Last gear and output shaft of a servo. Datum: the gear's underside; heights in mm.

- Driven by a steel pinion: 13 teeth, module 0.3, 20°, shift 0.35, 8.955 away, heights 0 to 4.6. Reduction about 3.5.
- Lower bearing, 6 × 10 × 2.5, at 0 to 2.5: its inner ring stands still on a spigot, its outer ring turns with this part.
- Upper bearing, same size, at 8.4 to 10.9, fitted by hand over the shaft.
- A wheel sweeps to 4.0 from the axis between 4.6 and 7.5.
- O-ring, 5.8 × 0.8, runs on the shaft at 11.7 to 12.8.
- Horn: 25-tooth spline, 5.9 across, top 4 mm, ending at 18.1; M3 screw.
- A sensor coupler, 4.8 × 3.2 long, sits above the lower bearing. No water may pass through.
- 1.42 N·m at most, ±135°, 667°/s, wet.
- 100,000 a year.

At 46 teeth the pitch radius is 6.9 mm, and 1.42 N·m puts 206 N on the teeth. With a wet spline outside, that asks for a stainless steel that hardens: 420 at 48 HRC. Gear and shaft are turned from one bar, so no joint carries the torque.

The gear is 4.2 wide, 0.4 below the wheel that passes over it. The lower bearing is pressed into a 9.99 pocket in its underside, which leaves 1.5 mm of rim under the teeth. A relief above the pocket frees the still inner ring.

The neck is 6.5 across, 0.75 clear of the sweeping wheel, and its top is the upper bearing's shoulder. The seat above is 5.99, a slip fit, so no press force goes through the balls. The O-ring's land is ground, and the spline's grooves start 0.4 above the gland.

The coupler's bore and the M3 hole are both blind, with 2.7 mm of steel between them against water. The weakest section, 5.3 outside and 3 inside, sees 54 MPa in torsion.

The model, in build123d:

```python
"""Output gear."""

import math
from functools import cache
from typing import NamedTuple
from build123d import *

COUPLER_BORE = 4.8
COUPLER_L = 3.2
BEARING_ID, BEARING_OD, BEARING_W = 6, 10, 2.5  # MR106
OUTER_LAND_D = 9
RING_RELIEF = 0.3
OUTPUT_FACE = 4.2
OUTPUT_L = 18.1
NECK_D, NECK_TOP, NECK_R = 6.5, 8.4, 0.4
SPLINE_D, SPLINE_ROOT_D, SPLINE_COUNT = 5.9, 5.3, 25  # 25T servo horn spline
SPLINE_L, SPLINE_RUN_OUT, SPLINE_CHAMFER = 4, 0.9, 0.3
HORN_THREAD = 3
HORN_TAP_DRILL = 2.5
HORN_SINK_D = 4
HORN_THREAD_DEPTH, HORN_DRILL_DEPTH = 5.5, 7
COUPLER_DRILL, COUPLER_DRILL_TOP = 4.4, 6.3
POCKET_FLOOR = BEARING_W + RING_RELIEF
DRILL_POINT = 0.3  # length of a 118 degree point, in diameters
LEAD_IN = 0.15
SEAT_GRIP = 0.01
SEAT_SLIP = 0.01
SEAT_D, POCKET_D = BEARING_ID - SEAT_SLIP, BEARING_OD - SEAT_GRIP


class Teeth(NamedTuple):
    count: int
    module: float = 0.3
    shift: float = 0
    addendum: float = 1
    pressure_angle: float = 20
    backlash: float = 0.015  # off each tooth

    @property
    def tip_d(self):
        return self.module * (self.count + 2 * self.addendum + 2 * self.shift)

    @property
    def root_d(self):
        return self.module * (self.count - 2.5 + 2 * self.shift)


WHEEL_BACKLASH = 0.025  # off each tooth: this gear and its pinion run in moulded seats, whose places scatter
OUTPUT_TEETH = Teeth(46, backlash=WHEEL_BACKLASH)


def polar(radius, degrees):
    return Vector(radius, 0).rotate(Axis.Z, degrees)


def level(z):
    return Plane.XY.offset(z)


def gear_outline(teeth, tip_d=None):
    """Involute spur teeth, the first centred on +X."""
    angle = math.radians(teeth.pressure_angle)
    pitch_r, root_r, tip_r = teeth.module * teeth.count / 2, teeth.root_d / 2, (tip_d or teeth.tip_d) / 2
    base_r = pitch_r * math.cos(angle)
    thickness = teeth.module * (math.pi / 2 + 2 * teeth.shift * math.tan(angle)) - teeth.backlash

    def half_width(r):
        roll = math.acos(min(base_r / r, 1))
        return math.degrees(thickness / (2 * pitch_r) + math.tan(angle) - angle - math.tan(roll) + roll)

    start_r = max(base_r, root_r)
    radii = [start_r, (start_r + tip_r) / 2, tip_r]
    pitch = 360 / teeth.count
    with BuildSketch() as outline:
        with BuildLine():
            for centre in (k * pitch for k in range(teeth.count)):
                for side in (-1, 1):
                    flank = [polar(r, centre + side * half_width(r)) for r in radii]
                    ThreePointArc(*flank)
                    if start_r > root_r:
                        Line(polar(root_r, centre + side * half_width(root_r)), flank[0])
                ThreePointArc(*(polar(tip_r, centre + side * half_width(tip_r)) for side in (-1, 0, 1)))
                ThreePointArc(*(polar(root_r, centre + a) for a in (half_width(root_r), pitch / 2, pitch - half_width(root_r))))
        make_face()
    return outline.sketch


def half_section(points):
    """The section of a round piece, from (diameter, z) corners."""
    with BuildSketch(Plane.XZ) as section:
        with BuildLine():
            Polyline([(d / 2, z) for d, z in points], close=True)
        make_face()
    return section.sketch


def output_outside():
    """(diameter, z) from the gear's underside to the spline's end."""
    seat_top = NECK_TOP + BEARING_W
    return [(OUTPUT_TEETH.tip_d, 0), (OUTPUT_TEETH.tip_d, OUTPUT_FACE), (NECK_D, OUTPUT_FACE), (NECK_D, NECK_TOP), (SEAT_D, NECK_TOP), (SEAT_D, seat_top - LEAD_IN),
            (SPLINE_D, seat_top), (SPLINE_D, OUTPUT_L - SPLINE_CHAMFER), (SPLINE_D - 2 * SPLINE_CHAMFER, OUTPUT_L)]


def output_pocket():
    # (diameter, z) of the lower bearing's seat and the relief for its inner ring
    return [(BEARING_OD + 2 * LEAD_IN, 0), (POCKET_D, LEAD_IN), (POCKET_D, BEARING_W), (OUTER_LAND_D, BEARING_W), (OUTER_LAND_D, POCKET_FLOOR)]


def coupler_seat():
    # (diameter, z) of the bore for the potentiometer's coupler
    top = POCKET_FLOOR + COUPLER_L
    return [(COUPLER_BORE + 2 * LEAD_IN, POCKET_FLOOR), (COUPLER_BORE, POCKET_FLOOR + LEAD_IN), (COUPLER_BORE, top), (COUPLER_DRILL, top)]


def spline_groove():
    """A 90 degree vee that opens toward +X and runs out to a point."""
    start, depth = OUTPUT_L - SPLINE_L, (SPLINE_D - SPLINE_ROOT_D) / 2
    with BuildPart() as groove:
        for z, rise in ((start - 1.2 * SPLINE_RUN_OUT, 1.2 * depth), (start, 0), (OUTPUT_L + 1, 0)):
            with BuildSketch(level(z)):
                Polygon((rise, 0), (rise + depth + 0.05, -depth - 0.05), (rise + depth + 0.05, depth + 0.05), align=None)
        loft(ruled=True)
    return groove.part


@cache
def make_output_gear():
    thread_end, drill_end = OUTPUT_L - HORN_THREAD_DEPTH, OUTPUT_L - HORN_DRILL_DEPTH
    horn_hole = [(HORN_SINK_D, OUTPUT_L), (HORN_THREAD, OUTPUT_L - (HORN_SINK_D - HORN_THREAD) / 2), (HORN_THREAD, thread_end), (HORN_TAP_DRILL, thread_end),
                 (HORN_TAP_DRILL, drill_end), (0, drill_end - DRILL_POINT * HORN_TAP_DRILL)]
    drilled = [(0, COUPLER_DRILL_TOP + DRILL_POINT * COUPLER_DRILL), (COUPLER_DRILL, COUPLER_DRILL_TOP)]
    with BuildPart() as gear:
        revolve(half_section([*output_outside(), *horn_hole, *drilled, *reversed(output_pocket() + coupler_seat())]), Axis.Z)
        fillet(gear.edges().filter_by(GeomType.CIRCLE).filter_by_position(Axis.Z, OUTPUT_FACE, OUTPUT_FACE).sort_by(SortBy.RADIUS)[0], NECK_R)
        with BuildSketch():
            Circle(OUTPUT_TEETH.tip_d)
            add(gear_outline(OUTPUT_TEETH, OUTPUT_TEETH.tip_d + 0.02), mode=Mode.SUBTRACT)
        extrude(amount=OUTPUT_FACE, mode=Mode.SUBTRACT)
        with PolarLocations(SPLINE_ROOT_D / 2, SPLINE_COUNT, start_angle=90):
            add(spline_groove(), mode=Mode.SUBTRACT)
    return gear.part


result = make_output_gear()
```
